- Carries the coil of a pulsed magnetic actuator: 500 turns of 0.6 mm copper wire, about 250 g.
- Datum: the underside of the core's flange, on the axis.
- Core below the flange: 51 mm diameter. The flange and a magnet above it are 66 mm across and fill 7.5 mm up to the yoke's floor. The flange's lower edge has a 0.5 mm chamfer.
- The yoke's bore round all this is 72 mm.
- When closed, the armature's groove, 51 mm in inner and 72 mm in outer diameter, leaves 31.5 mm of depth below the datum.
- Two M4 screws come in radially through the yoke's wall, opposite each other, 2.5 mm above the datum.
- The armature lands at up to 1.4 m/s; 25,000 operations.
- Flame-retardant insulation is required.
- 3,600 pieces a year.

The coil hangs from the core and is jolted at each closing, so glue alone is not enough to hold it. The bobbin gets a rim that rises 7 mm round flange and magnet, in the 3 mm ring between them and the yoke. The rim has 0.3 mm of play on each side, and two 4.1 mm holes in it take the screws as pegs.

Glass-filled PBT stays stiff in thin walls and is available flame-retardant. A barrel of 1.1 mm and cheeks of 2 mm leave a winding space of 8 × 26.5 = 212 mm²; 500 wires at 0.6 mm pitch need 180 mm² before enamel. With thin enamel the wire is about 0.65 mm thick and needs 211 mm² in square packing, which leaves nothing to spare. So it must be wound in neat layers, each nested in the one below: 13 layers of up to 40 turns then build up to 7.4 mm of the 8 where they nest. Where the turns step across those below, they stack to as much as 13 × 0.65 = 8.45 mm. This hump stands 0.45 mm proud of the cheeks and leaves 0.55 mm to the wall of the armature's groove, for the insulation over the coil and for play. A trial winding must show that this is enough.

The body is 30.5 mm high, which keeps 1 mm off the closed armature. The bore narrows toward the flange. That is draft for the mould's core, and it centres the bobbin there to 0.1 mm. Inner corners have 0.7 mm fillets against cracking.

The part in build123d (millimetres):

```python
"""Bobbin. Its rim reaches up round the core's flange; two screws through the yoke's wall peg it there.

z = 0 is the bobbin's lower end; the brief's datum, the underside of the core's flange, is at z = 30.5."""

from build123d import *

DECK_T = 4
DECK_Z = 95
UNDER_DECK = DECK_Z - DECK_T
BRIDGE_T = 5
MAGNET_D = 84
GROOVE_OUT = 72
GROOVE_IN = 51
YOKE_BACK = 8
LATCH_D = 66
LATCH_T = 4
CORE_FLANGE = 3.5
YOKE_TOP = UNDER_DECK - BRIDGE_T
CORE_TOP = YOKE_TOP - YOKE_BACK - LATCH_T
BOBBIN_TOP = CORE_TOP - CORE_FLANGE
BOBBIN_H, BOBBIN_WALL, BOBBIN_CHEEK, BOBBIN_PLAY, BOBBIN_FILLET = 30.5, 1.1, 2, 0.4, 0.7
COIL_D = 70
BOBBIN_Z, BOBBIN_RIM_H, BOBBIN_RIM_PLAY = BOBBIN_TOP - BOBBIN_H, 7, 0.3
COIL_SCREW_HOLE = 4.1
COIL_SCREW_Z = 73
CUT = Mode.SUBTRACT


def outline(plane, corners):
    """A polygon of corners (u, v) or (u, v, radius)."""
    with BuildSketch(plane) as sketch:
        with BuildLine():
            Polyline(*[corner[:2] for corner in corners], close=True)
        make_face()
        for u, v, *radius in corners:
            if radius:
                fillet(sketch.vertices().sort_by_distance((u, v, 0))[0], radius[0])
    return sketch.sketch


def circles(plane, places, d):
    with BuildSketch(plane) as sketch:
        with Locations(*places):
            Circle(d / 2)
    return sketch.sketch


def profile(*corners):
    """Half the section of a round piece, as (r, z)."""
    return outline(Plane.XZ, corners)


def bobbin_section():
    r0, r1, t, top = GROOVE_IN / 2 + BOBBIN_PLAY, COIL_D / 2, BOBBIN_CHEEK, BOBBIN_H + BOBBIN_RIM_H
    inner, outer = LATCH_D / 2 + BOBBIN_RIM_PLAY, GROOVE_OUT / 2 - BOBBIN_RIM_PLAY
    return profile((r0, 0), (r1, 0), (r1, t - 0.2), (r0 + BOBBIN_WALL, t, BOBBIN_FILLET), (r0 + BOBBIN_WALL, BOBBIN_H - t, BOBBIN_FILLET), (r1, BOBBIN_H - t + 0.2),
                   (r1, BOBBIN_H), (outer, BOBBIN_H + t), (outer, top), (inner + 0.1, top), (inner, BOBBIN_H, BOBBIN_FILLET), (r0 - 0.3, BOBBIN_H))


with BuildPart() as bobbin:
    revolve(bobbin_section(), Axis.Z)
    extrude(circles(Plane.YZ, [(0, COIL_SCREW_Z - BOBBIN_Z)], COIL_SCREW_HOLE), MAGNET_D, both=True, mode=CUT)

result = bobbin.part
```
